Behind a humanoid robot's waist, a removable shell closes the lower back, where two leg cables come out and cooling air goes in for computers above. From the centre of the waist joint (x left, y back, z up), the frame's side plates have outer faces at x = ±51 with M3 threads at (y 40, z 40) and (46, 112); a belly cover meets the shell at y = -33 and a back cover at z = 128, where the body is about 232 mm wide and reaches back to y = 91; and the pelvis cover's top lies at z = -2 and turns 42 degrees each way below it. The 6 mm cables leave backward, low down on either side of the middle, and 30 shells are needed a year.

The body tapers in both directions here, from 232 mm wide at the top seam to 134 mm at the waist. Sintered PA12, 2.4 mm thick, gives that shape without a mould, which 30 a year would not pay for.

The lower edge stays open and ends at z = 3, so the pelvis turns 5 mm below it. Four screws from the sides hold the shell. Their 11 mm bosses reach in from the skin to the frame plates, and the heads sit on 3 mm floors at the bottom of deep holes, where a long key reaches them.

For the cables I cut a gap 84 mm wide in the rear edge, up to z = 30, with 10 mm corners. It is open below, so the shell comes off with the cables still plugged in.

Nineteen slots of 7 x 6 mm on each side let air in low down, below the computers. They are small enough to keep fingers out.

The part in build123d (millimetres):

```python
"""Loin shell."""

import math
from bisect import bisect
from dataclasses import dataclass
from functools import cache
from itertools import accumulate
from build123d import *

CLEARANCE = {2: 2.2, 3: 3.4, 4: 4.5, 5: 5.5, 6: 6.6, 8: 9, 10: 11}
FAR = 400  # a cut that runs right through
DOWEL_D = 3
RECESS = 1  # an output flange centres its link this deep
LIP = 2
ENCODER_GAP = 2
REAR_WALL = 2
LEDGE_H = 2.5
CROWN_H = 11.5


@dataclass(frozen=True)
class Drive:
    """A joint drive. z = 0 is its mounting face, the output points to +z and the sockets to +x."""

    name: str
    d: float  # body
    plate: float  # the plate that carries it
    pilot: float
    flange: float
    mount: tuple  # circle, screw, count, first angle
    output: tuple  # the same, on the output flange
    rating: tuple  # rated and peak N m, degrees a second
    ratio: int = 0
    motor: tuple = ()  # outside, stack, length over the windings, air gap diameter, rotor bore, N m
    bearing: tuple = ()  # crossed roller: bore, outside, width
    gear: tuple = ()  # length, ring's bore, eccentric's rollers or wave generator, the ring's rear spigot
    hub: tuple = ()  # carrier to flange: circle, screw, count, first angle
    ties: tuple = ()  # circle, screw, angles
    crown: float = 0  # the driver's cover
    notch: float = 0  # for the plugs
    grams: tuple = ()  # stator, rotor, bearing; the reducer's ring, output, input and disc
    sockets: tuple = ()  # family, x and y of the middle; mirrored in y
    cycloid: tuple = ()  # eccentricity, and the output pins' circle, diameter, count and first angle
    like: "Drive" = None  # the size whose housings, bearing, motor and driver it shares

    size = property(lambda m: m.like or m)
    face = property(lambda m: m.plate + 1 + RECESS)
    lip = property(lambda m: min(m.gear[1], m.bearing[1] - 3))
    neck = property(lambda m: m.bearing[0] + 3)
    z_gear = property(lambda m: -LIP - m.bearing[2])
    z_ring = property(lambda m: m.z_gear - m.gear[0])
    z_motor = property(lambda m: m.z_ring - 0.5 - m.motor[2] / 2)
    z_back = property(lambda m: m.z_motor - m.motor[2] / 2 - 1 - REAR_WALL)
    z_board = property(lambda m: m.z_back - LEDGE_H)
    z_encoder = property(lambda m: m.z_board + ENCODER_GAP)
    z_end = property(lambda m: m.z_back - CROWN_H)
    notch_x = property(lambda m: m.sockets[0][1] - (10 if m.cycloid else 6.5))
    board_d = property(lambda m: m.crown - 2.6)
    board_circle = property(lambda m: m.crown - 8)
    lead_circle = property(lambda m: m.crown - 14.8)
    hub_dowels = property(lambda m: circle_of(m.hub[0], (90, 270)))
    ring_dowels = property(lambda m: pattern(m.ties[0], DOWEL_D, 2, m.mount[3] - 22.5))


SMALL = Drive("Small", 68, 6, 50, 46, (61.5, 3, 4, 0), (38, 4, 6, 30), (16, 37, 300), -100, (50, 8, 16, 35, 26, 0.25),
              (30, 55, 10), (12, 45, 42, 56), (23, 3, 4, 45), (61.5, 3, (45, 135, 225, 315)), 55, 28, (82, 33, 120, 110, 40, 45), (("Nano-Fit", 17, 6.3),))
SHOULDER_Y = -33
SHOULDER_Z = 335
NECK_Y = -53
SHOULDER_PLATE_X = 111
SPINE_X = (45, 51)
DECK_Z = (372, 380)
STOP_AT, CHARGE_AT, PANEL_Y, PANEL_T = (-72, 300), (80, 150), 78, 3
HANDLE_Y = -58
HANDLE_T = 14
HANDLE_X = (73, 110)
WALL, SEAM, BOSS_D, BOSS_FLOOR = 2.4, 0.4, 11, 3
TORSO_ROWS = [(3, -67, 67, -69, 64, 4), (30, -77, 77, -79, 71, 3.9), (75, -97, 97, -95, 83, 3.7), (130, -117, 117, -111, 91, 3.8), (215, -121, 121, -128, 93, 4),
              (275, -123, 123, -129, 91, 4), (335, -124, 124, -118, 82, 4.2), (373, -124, 124, -102, 64, 4.2), (393, -121, 121, -95, 54, 4)]
BELLY_EDGE = [(0, 231), (58, 228), (108, 128), (140, 128)]
CHEST_PANEL = [(0, 250), (38, 248), (70, 236), (93, 258), (93, 290), (99, 305), (84, 350), (46, 364), (0, 364)]
BELLY_PANEL = [(0, 14), (40, 14), (58, 120), (44, 208), (0, 208)]
SIDE_PANEL = [(-80, 175), (55, 182), (55, 270), (-72, 280), (-88, 255)]
BELLY_RIBS = [(190, 32), (168, 38), (144, 44)]  # height, half width
PANEL_RISE = 1.8
BELLY_GRIP = (34, 214, 232)
VENT_ROWS = [(58, 4), (70, 5), (82, 5), (94, 5)]  # height, slots
CHEST_SCREWS = {"front": [(-41, 278)], "back": [(-25, 278)]}
DECK_SHELL_SCREWS = {"front": (64, -45), "back": (86, -14)}
BELLY_SCREWS = {"front": [(-46, 56), (-66, 112)], "back": [(40, 40), (46, 112)]}
NECK_HOLE = 76


def polar(r, angle):
    return r * math.cos(math.radians(angle)), r * math.sin(math.radians(angle))


def circle_of(d, angles):
    return [polar(d / 2, a) for a in angles]


def pattern(circle, screw, count, first):
    return circle_of(circle, [first + k * 360 / count for k in range(count)])


def both_sides(points):
    """A half outline and its mirror image about the first coordinate's zero."""
    return [*points, *((-u, *rest) for u, *rest in points[::-1] if u)]


def level(way, at):
    """The sketch plane across an axis ("x": y and z, "y": x and z, "z": x and y), or across a drive's own plane."""
    return {"x": Plane.YZ.offset(at), "y": Plane.XZ.offset(-at), "z": Plane.XY.offset(at)}[way] if isinstance(way, str) else way.offset(at)


def outline(*corners):
    """The face inside a band laid anticlockwise round circles (u, v, r); r < 0 is a hollow, and no r a sharp corner."""
    rounds = [(Vector(c[0], c[1]), c[2] if len(c) > 2 else 0) for c in corners]
    if len(rounds) == 1:
        return Face(Wire.make_circle(rounds[0][1], Plane(rounds[0][0])))
    runs, edges = [], []
    for (a, ra), (b, rb) in zip(rounds, rounds[1:] + rounds[:1]):
        way = (b - a).normalized().rotate(Axis.Z, math.degrees(math.asin((ra - rb) / (b - a).length)))
        out = Vector(way.Y, -way.X)
        runs.append((a + out * ra, b + out * rb, way))
    for (start, end, way), (onward, _, _) in zip(runs, runs[1:] + runs[:1]):
        edges.append(Edge.make_line(start, end))
        if (onward - end).length > 1e-6:
            edges.append(Edge.make_tangent_arc(end, way, onward))
    return Face(Wire(edges))


def oblong(u0, u1, v0, v1, r=0):
    return outline((u1 - r, v0 + r, r), (u1 - r, v1 - r, r), (u0 + r, v1 - r, r), (u0 + r, v0 + r, r))


def disc(d, u=0, v=0):
    return outline((u, v, d / 2))


def pad(way, sketch, start, end, mode=Mode.ADD):
    """Extrudes a sketch between two levels."""
    run = level(way, end).origin - level(way, start).origin
    return extrude(level(way, start) * sketch, amount=run.length, dir=run.normalized(), mode=mode)


def pocket(way, sketch, start, end):
    pad(way, sketch, start, end, Mode.SUBTRACT)


def keep(way, sketch, start=-500, end=500):
    pad(way, sketch, start, end, Mode.INTERSECT)


def holes(way, spots, d, start, end, mode=Mode.SUBTRACT):
    pad(way, Sketch([disc(d, *spot) for spot in spots]), start, end, mode)


def section(z, x0, x1, y0, y1, rear, front):
    """A skin's outline at the height z. Fullness of its rear and front: 2 an ellipse, 3 full, 6 nearly square."""
    x, y, half, edges = (x0 + x1) / 2, (y0 + y1) / 2, (x1 - x0) / 2, []
    for deep, power in ((y1 - y, rear), (y0 - y, front)):
        turns = [k * math.pi / 400 for k in range(401)]
        rise = [abs(math.sin(t)) ** (2 / power) if 0 < k < 400 else 0 for k, t in enumerate(turns)]
        fine = [(x + half * math.copysign(abs(math.cos(t)) ** (2 / power), math.cos(t)), y + deep * r, z) for t, r in zip(turns, rise)]
        run = [0, *accumulate(math.dist(a, b) for a, b in zip(fine, fine[1:]))]
        spots = [(bisect(run, s := run[-1] * k / 12) - 1, s) for k in range(1, 12)]
        between = [Vector(fine[i]) + (Vector(fine[i + 1]) - Vector(fine[i])) * ((s - run[i]) / (run[i + 1] - run[i])) for i, s in spots]
        ways = [Vector(0, way * deep, 0).normalized() * (run[-1] / 12) for way in (1, -1)]
        edges.append(Edge.make_spline([Vector(fine[0]), *between, Vector(fine[-1])], ways, parameters=list(range(13)), scale=False))
    return Wire(edges)


def rounded(row, depth, how):
    """Rows that close a skin's end over depth, as a "dome" or "flat" with an edge of that radius."""
    z, x0, x1, y0, y1, *fullness = row
    x, y, out = (x0 + x1) / 2, (y0 + y1) / 2, []
    for f in (0.12, 0.2, 0.3, 0.4, 0.5, 0.6, 0.7, 0.8, 0.87, 0.93, 0.97, 0.99, 1):
        k, edge = (f, 0) if how == "dome" else (1, abs(depth) * (1 - f))
        out.append((z + depth * (1 - math.sqrt(1 - f * f)), x + (x0 - x) * k + edge, x + (x1 - x) * k - edge, y + (y0 - y) * k + edge, y + (y1 - y) * k - edge, *fullness))
    return out


def even(rows):
    """Rows at even steps, on curves that pass through the given ones and never overshoot them."""
    steps = [math.hypot(b[0] - a[0], max(abs(v - u) for u, v in zip(a[1:5], b[1:5]))) for a, b in zip(rows, rows[1:])]
    rates = [[(v - u) / h for u, v in zip(a, b)] for a, b, h in zip(rows, rows[1:], steps)]
    slopes = [rates[0], *([2 * p * q / (p + q) if p * q > 0 else 0 for p, q in zip(a, b)] for a, b in zip(rates, rates[1:])), rates[-1]]
    out, count = [], min(max(round(sum(steps) / 14), len(rows) + 4), 36)
    for i in range(count):
        s, k = i * sum(steps) / (count - 1), 0
        while k < len(steps) - 1 and s > steps[k]:
            s, k = s - steps[k], k + 1
        t, h = s / steps[k], steps[k]
        out.append([(1 + 2 * t) * (1 - t) ** 2 * a + t * (1 - t) ** 2 * h * p + t * t * (3 - 2 * t) * b + t * t * (t - 1) * h * q
                    for a, b, p, q in zip(rows[k], rows[k + 1], slopes[k], slopes[k + 1])])
    return out


def skin(rows, wall=0.0, bottom=None, top=None):
    """A smooth solid lofted up through rows. bottom, top: (depth, "dome" or "flat") closes that end. With wall: the room inside, which runs past an open end."""
    rows = [(*r[:5], *(r[5] if isinstance(r[5], tuple) else (r[5], r[5]))) for r in rows]
    near = [(rows[max(k - 1, 0)], rows[min(k + 1, len(rows) - 1)]) for k in range(len(rows))]
    rows = [(r[0], *(r[i] + wall * math.hypot(1, (b[i] - a[i]) / (b[0] - a[0])) * (1 if i % 2 else -1) for i in range(1, 5)), *r[5:]) for r, (a, b) in zip(rows, near)]
    for way, how in ((1, bottom), (-1, top)):
        first, *rest = rows[::way]
        first = (first[0] + way * (wall if how else -bool(wall)), *first[1:])
        rows = ((rounded(first, way * max(how[0] - wall, 1), how[1]) if how else [first]) + rest)[::way]
    return Solid.make_loft([section(*r) for r in even(rows)])


def bosses(way, spots, foot, beyond):
    """Cut from the room inside a shell, these leave its screw bosses, from the frame's face out to the skin."""
    holes(way, spots, BOSS_D, foot, beyond)


def boss_holes(way, spots, foot, beyond):
    out = math.copysign(1, beyond - foot)
    holes(way, spots, CLEARANCE[3], foot - out, foot + out * BOSS_FLOOR)
    holes(way, spots, 6.8, foot + out * BOSS_FLOOR, beyond)


def half_of(whole, way, start, end):
    with BuildPart() as half:
        add(whole)
        keep(way, oblong(-2 * FAR, 2 * FAR, -2 * FAR, 2 * FAR), start, end)
    return half.part


@cache
def torso_shell(half):
    """The front or back of the torso, before it is parted into chest and belly."""
    top, way = (10, "flat"), -1 if half == "front" else 1
    plate = SHOULDER_PLATE_X + SMALL.plate
    deck_screws = both_sides([DECK_SHELL_SCREWS[half]])
    with BuildPart() as room:
        add(skin(TORSO_ROWS, WALL, top=top))
        for side in (1, -1):
            bosses("x", BELLY_SCREWS[half], side * SPINE_X[1], side * FAR)
            bosses("x", CHEST_SCREWS[half], side * plate, side * FAR)
        bosses("z", deck_screws, DECK_Z[1], FAR)
        if half == "back":
            holes("y", [STOP_AT], 42, PANEL_Y - PANEL_T, FAR)
            holes("y", [CHARGE_AT], 32, PANEL_Y - PANEL_T, FAR)
    with BuildPart() as panels:
        pad("x", outline(*SIDE_PANEL), -FAR, FAR)
        if half == "front":
            pad("y", outline(*both_sides(CHEST_PANEL)), -FAR, -89)
            pad("y", outline(*both_sides(BELLY_PANEL)), -FAR, -50)
            for z, wide in BELLY_RIBS:
                pocket("y", oblong(-wide, wide, z - 1.5, z + 1.5), -FAR, -92)
        add(skin(TORSO_ROWS, -PANEL_RISE, top=top), mode=Mode.INTERSECT)
    with BuildPart() as share:  # the chest slides off past the lifting handles, and tongues of the back close its slots
        pad("y", oblong(-FAR, FAR, -FAR, 2 * FAR), SHOULDER_Y + way * SEAM / 2, way * FAR)
        wide, end = (HANDLE_X[1] - HANDLE_X[0]) / 2 + 1 - way * SEAM / 2, HANDLE_Y + way * (HANDLE_T / 2 + 1)
        for x in (-sum(HANDLE_X) / 2, sum(HANDLE_X) / 2):
            pad("z", oblong(x - wide, x + wide, end, 0), DECK_Z[1], FAR, Mode.SUBTRACT if half == "front" else Mode.ADD)
    with BuildPart() as shell:
        add(skin(TORSO_ROWS, top=top))
        add(panels.part)
        add(share.part, mode=Mode.INTERSECT)
        add(room.part, mode=Mode.SUBTRACT)
        holes("x", [(SHOULDER_Y, SHOULDER_Z)], SMALL.flange + 10, -FAR, FAR)
        holes("z", [(0, NECK_Y + 4)], NECK_HOLE, DECK_Z[1], FAR)
        boss_holes("z", deck_screws, DECK_Z[1], FAR)
        for side in (1, -1):
            boss_holes("x", BELLY_SCREWS[half], side * SPINE_X[1], side * FAR)
            boss_holes("x", CHEST_SCREWS[half], side * plate, side * FAR)
        if half == "front":
            pocket("y", oblong(-BELLY_GRIP[0], BELLY_GRIP[0], *BELLY_GRIP[1:], 5), -FAR, 0)  # a finger grips the belly plate's top edge here
        else:
            pocket("x", Sketch([oblong(11 * k - 27, 11 * k - 20, z - 3, z + 3, 1.5) for z, slots in VENT_ROWS for k in range(slots)]), -FAR, FAR)
            pocket("y", oblong(-42, 42, -20, 30, 10), 46, FAR)  # the leg cables leave here
            holes("y", [STOP_AT], 37, PANEL_Y, FAR)
            holes("y", [CHARGE_AT], 27, PANEL_Y, FAR)
            holes("y", [STOP_AT, CHARGE_AT], 16.2, 0, FAR)
            pocket("y", Sketch([oblong(-36, 36, z, z + 4, 1.5) for z in range(300, 350, 10)]), 0, FAR)  # warm air leaves
    return shell.part


@cache
def make_loin_shell():
    return half_of(torso_shell("back"), "z", -FAR, BELLY_EDGE[-1][1] - SEAM)


result = make_loin_shell()
```
